The left leg of a travelling bridge stands on a flat steel tongue that enters it from the right. This part closes the leg from below and clamps the tongue. Measure x outward (left) from the leg's inner face, y rearward from the leg's middle, z up from the deck.

- Leg: 43 x 120 mm, lower edge at z 28.2. It has four M6 threads at x 9.5 and 30, y ±47, open downward.
- Tongue with its cable cover: 108 wide, reaching x 36, underside at z 23. The screws' pattern passes through it.
- The deck slides past below, and must not be touched.
- A fixed wall stands 4 mm inside the leg's inner face. Ahead, there is room to y −150.
- If the bridge runs into its end stops, the joint takes 180 N m about the x axis.
- Indoors; 25 pieces a year.

The clamp must press on the tongue and not on the leg's edge. I mill it from 6061 bar.

The block is 43 mm wide, to match the leg, and 26 mm high. Its underside runs 2 mm above the deck. Its top ends 0.2 mm below the leg, so the screws' whole force goes through the tongue.

A pocket 5 mm deep takes the tongue and its cover. It is 109 mm wide, for 0.5 mm of play at each side, and opens toward the inner face.

Four M6 holes have counterbores 7 mm deep from below, so no screw head reaches toward the deck. At the end stops, 180 N m over 94 mm is 1.9 kN, or about 1 kN for each of two screws, well under an M6's preload.

At the front the block runs 47 mm beyond the leg, with a corner radius of 40 mm.

The model, in CadQuery:

```python
"""Left leg shoe, mirrored from the right one.

In the result x runs to the right: the leg's inner face is at x -51, the leg's middle at y 26, and the deck at z 30.
"""

import cadquery as cq

CLEARANCE = {2: 2.4, 3: 3.4, 4: 4.5, 5: 5.5, 6: 6.6, 8: 9}
COUNTERBORE = {3: 6, 4: 7.5, 5: 9.5, 6: 11, 8: 14.5}
FLEX_Z = (42, 54)
TONGUE_T = 8
TONGUE_X = 87
TONGUE_W = 108
DUCT_COVER_T = 1
LEG_X = (51, 94)
LEG_Y = 26
LEG_D = 120
SHOE_Z, TOE_Y, TOE_R = (32, 58), -81, 40
LEG_BOLT_X = (60.5, 81)
LEG_BOLT_Y = 47


def make_right_leg_shoe():
    (x0, x1), (z0, z1) = LEG_X, SHOE_Z
    shoe = (
        cq.Workplane("XY", origin=(x0, TOE_Y, z0))
        .box(x1 - x0, LEG_Y + LEG_D / 2 - TOE_Y, z1 - z0, centered=False)
        .edges("|Z and >X and <Y")
        .fillet(TOE_R)
        .edges("|Z and >Y")
        .fillet(2)
    )
    # seat of the tongue
    seat = (
        cq.Workplane("XY", origin=(x0 - 10, LEG_Y, FLEX_Z[1] - DUCT_COVER_T))
        .box(TONGUE_X + 0.5 - (x0 - 10), TONGUE_W + 1, TONGUE_T, centered=(False, True, False))
        .edges("|Z")
        .fillet(5.5)
    )
    return (
        shoe.cut(seat)
        .faces("<Z")
        .workplane(origin=(sum(LEG_BOLT_X) / 2, LEG_Y, z0))
        .rarray(LEG_BOLT_X[1] - LEG_BOLT_X[0], 2 * LEG_BOLT_Y, 2, 2)
        .cboreHole(CLEARANCE[6], COUNTERBORE[6], 7)
    )


piece = make_right_leg_shoe()

result = piece.mirror("YZ")
```
